Every forward stroke of a small air cylinder can end with a steel sleeve on its rod running up to the aluminium nose. This piece goes between them and travels with the sleeve. From the sleeve's front face, the seat for it is 10 mm across and 4.5 mm deep, with a groove 10.9 mm across between 2 and 3.5 mm deep. The sleeve is 15 mm outside, and a 6 mm rod runs through the middle. The nose offers a flat ring from 7.6 to 14 mm in diameter. Thrust is up to 173 N, with up to 0.11 J in the moving mass. It must push in by hand and stay in; 20,000 a year.

Hand fitting and repeated blows both suit TPU, moulded in one piece. The pad is 4.8 mm thick and 15 mm across, like the sleeve behind it. It covers the whole nose ring, 109 mm², so 173 N presses with only 1.6 MPa. Whether it takes 0.11 J for millions of strokes has to be tested.

The stem is 10 mm across and 3.5 mm long. Its bead stands 0.35 mm proud and snaps into the sleeve's groove. The bead tapers towards the stem's end, which helps it in, and has a 0.4 mm ramp on the other side so that it can fold out of the mould.

The bore of 6.6 to 6.8 mm clears the rod and widens towards the pad's face as draft. The stem's wall is 1.7 mm, thin enough to flex as the bead passes.

The model, in FreeCAD:

```python
"""Stop bumper."""

import FreeCAD as App
import Part
from FreeCAD import Vector

EDGE = 0.2
STOP_D = 15
STOP_BORE = 6.6
PAD_L = 4.8
PLUG_D = 10
PLUG_L = 3.5
BEAD_D = 10.7
BEAD_L = 1.5
BEAD_RAMP = 0.4


def section(*corners):
    """Half section of a round piece, from (diameter, z) corners."""
    points = [Vector(d / 2, 0, z) for d, z in corners]
    return Part.Face(Part.makePolygon(points + points[:1]))


bumper = section((STOP_BORE + EDGE, -PAD_L), (STOP_D - EDGE, -PAD_L), (STOP_D, 0), (PLUG_D, 0), (PLUG_D, PLUG_L - BEAD_L),
                 (BEAD_D, PLUG_L - BEAD_L + BEAD_RAMP), (PLUG_D - EDGE, PLUG_L), (STOP_BORE, PLUG_L))

result = bumper.revolve(Vector(0, 0, 0), Vector(0, 0, 1), 360)
Part.show(result)
```
